An arm joint's drive needs a housing that holds bearings, gears and motor in line, passes 36 N m of peak reaction to the arm and sheds about 15 W. Behind the output face it takes two sealed bearings (41 outside, from 3.5 to 13.5), a 1 mm retaining ring with a 15° bevel, a ring gear (44 outside, from 16 to 29.5, with four round lugs 2 high at 45° and every 90°), a 45 mm rotor and, at 48, a motor carrier with a 46 mm spigot. The arm meets it either at 5.5, with a 44.04 bore and six M3 screws on a 50 circle, or behind, through six M3 screws on a 51 circle and two 3 mm dowels at 195 and 345°; links leave 56.4 mm round it, a plug's lug is screwed to its side 45.2 behind the face, and 1,600 are made a year.

Everything that turns here depends on one axis, so all the seats are cut from behind in a single chucking: bearings at 41.02, ring gear at 43.98 and motor room at 46.04, each wider than the last. The stock is 6061-T6 tube, which conducts the motor's heat out.

The bearings are set in retaining compound against a front lip of 37 bore. The groove behind them has a sloping back wall, so the bevelled ring wedges them forward and takes up play.

Four milled grooves take the gear's lugs. About 35 N m at 23 mm radius is 1.5 kN, on four flanks of 2 x 13.5 mm: 14 MPa, which aluminium bears easily. A press fit alone would have to hold that by friction.

The outside is 56 mm, leaving a 5 mm wall round the motor. M3 threads are tapped in both ends. The rear ones leave only 1 mm to the rim, so the two dowels take the shear and the screws only pull.

The part in CadQuery (millimetres):

```python
"""Arm housing."""

import math
import cadquery as cq

PRESS, SLIP, LEAD = 0.02, 0.04, 0.5  # interference and clearance on the diameter; lead-in chamfer
BOND = 0.02  # clearance of a bearing ring that is set in retaining compound
SCREW, PITCH = 3, 0.5
DOWEL_D = 3

# The drive's output face is its z = 0, its body lies toward -z and its socket looks along +y.
d = 56
bore = 46  # the motor's room
nose = 44  # pilot that locates the drive in its link
face = 5.5  # mounting face behind the output face
lip = 3.5  # output bearing behind the output face
plate = 3  # thickness of the link at the mounting face
roller = (30, 41, 5)  # crossed-roller bearing: bore, outside, width
clip = 1  # thickness of the retaining ring behind it
mount = (6, 50, 8)  # count, circle, length of screw
rear = (6, 51, 25)  # the cap screws: count, circle, length
ring = 44  # ring gear's outside
lugs = (4, 45)  # on the ring gear: count, first angle

CAP = 9
CAP_PINS, CAP_PIN_DEEP, HANGER = (195, 345), 4.5, 5  # angles of the two dowels through web and cap, and their depth in the housing; a link's thickness under the screws of a drive that hangs by its cap
LUG_D, LUG_HIGH = 8.4, 2  # the ring gear's round lugs
CLIP_BEVEL = 15
CLIP_GROOVE = 1.5
CLIP_RELIEF = 0.2
NOSE_LIP = 2
LAND = 1.5
WEB_RIM = 3
PLUG_SCREW_Z = 5.8  # the plug's screw in the housing, from the board's face
GROOVE, GROOVE_DEEP = 1.5, 0.6

length = 60
gears = 16  # length of the reducer
bearings = 2  # crossed rollers side by side: two where an arm or a crank hangs on the output alone

gear_front = -lip - bearings * roller[2]
ring_front = gear_front - clip - LAND
gear_back = gear_front - gears
case_back = CAP - length
outside, back, front = roller[1], case_back + WEB_RIM, NOSE_LIP - lip


def turned(points):
    """Revolves corners (radius, z) about the z axis."""
    return cq.Workplane("XZ").polyline(points).close().revolve(360, (0, 0, 0), (0, 1, 0))


def tapped(places, depth):
    """Blind threads of that depth, with room for the tap."""
    thread = places.circle(SCREW / 2).extrude(depth)
    return thread.union(places.circle((SCREW - PITCH) / 2).extrude(depth + 2 * PITCH))


motor_r = (bore + SLIP) / 2
ring_r = (ring - PRESS) / 2
bearing_r = (outside + BOND) / 2
body = turned([
    (outside / 2 - 2, front),
    (nose / 2 - LEAD, front), (nose / 2, front - LEAD),
    (nose / 2, -face),
    (d / 2 - LEAD, -face), (d / 2, -face - LEAD),
    (d / 2, back + 0.3), (d / 2 - 0.3, back),
    (motor_r + 0.3, back), (motor_r, back + 0.3),
    (motor_r, gear_back),
    (ring_r + 0.3, gear_back), (ring_r, gear_back + 0.3),
    (ring_r, ring_front),
    (bearing_r + 0.2, ring_front), (bearing_r, ring_front + 0.2),
    (bearing_r, -lip),
    (outside / 2 - 2, -lip),
])

# For the output bearing's retaining ring. Its back wall slopes like the ring's bevel.
low, high = gear_front - clip + CLIP_GROOVE * math.tan(math.radians(CLIP_BEVEL)), gear_front + CLIP_RELIEF
groove = outside / 2 + CLIP_GROOVE
body = body.cut(turned([(0, high), (groove, high), (groove, low), (outside / 2, gear_front - clip), (0, gear_front - clip)]))

# the ring gear's lugs
body = body.cut(
    cq.Workplane("XY", origin=(0, 0, back))
    .polarArray((ring + 2 * LUG_HIGH - LUG_D) / 2, lugs[1], 360, lugs[0])
    .circle((LUG_D + PRESS) / 2)
    .extrude(ring_front - back)
)

# cooling grooves
for z in (case_back + 16.5, case_back + 31):
    body = body.cut(
        cq.Workplane("XY", origin=(0, 0, z - GROOVE))
        .circle(d / 2 + 0.5)
        .circle(d / 2 - GROOVE_DEEP)
        .extrude(GROOVE)
    )

# screws in the mounting face
mounting_face = cq.Plane(origin=(0, 0, -face), xDir=(1, 0, 0), normal=(0, 0, -1))
front_screws = cq.Workplane(mounting_face).polarArray(mount[1] / 2, 0, 360, mount[0])
body = body.cut(tapped(front_screws, mount[2] + 2 * PITCH - plate))

# The screws of a drive that hangs by its cap: class 12.9, 3 kN each, with 8 of thread.
rear_screws = cq.Workplane("XY", origin=(0, 0, back)).polarArray(rear[1] / 2, 0, 360, rear[0])
body = body.cut(tapped(rear_screws, rear[2] + 2 * PITCH - (WEB_RIM + CAP + HANGER)))

# The two dowels that key housing, web, cap and link. They let the cap go on one way only, and lead it before the stator's pins meet their socket.
cap_pins = [(rear[1] / 2 * math.cos(math.radians(a)), rear[1] / 2 * math.sin(math.radians(a))) for a in CAP_PINS]
body = body.cut(
    cq.Workplane("XY", origin=(0, 0, back))
    .pushPoints(cap_pins)
    .circle((DOWEL_D - PRESS) / 2)
    .extrude(CAP_PIN_DEEP + 1)
)

# the plug's screw, through the wall
body = body.cut(
    cq.Workplane("XZ", origin=(0, d / 2, case_back + PLUG_SCREW_Z))
    .circle(SCREW / 2)
    .extrude((d - bore) / 2 + 1)
)

result = body
```
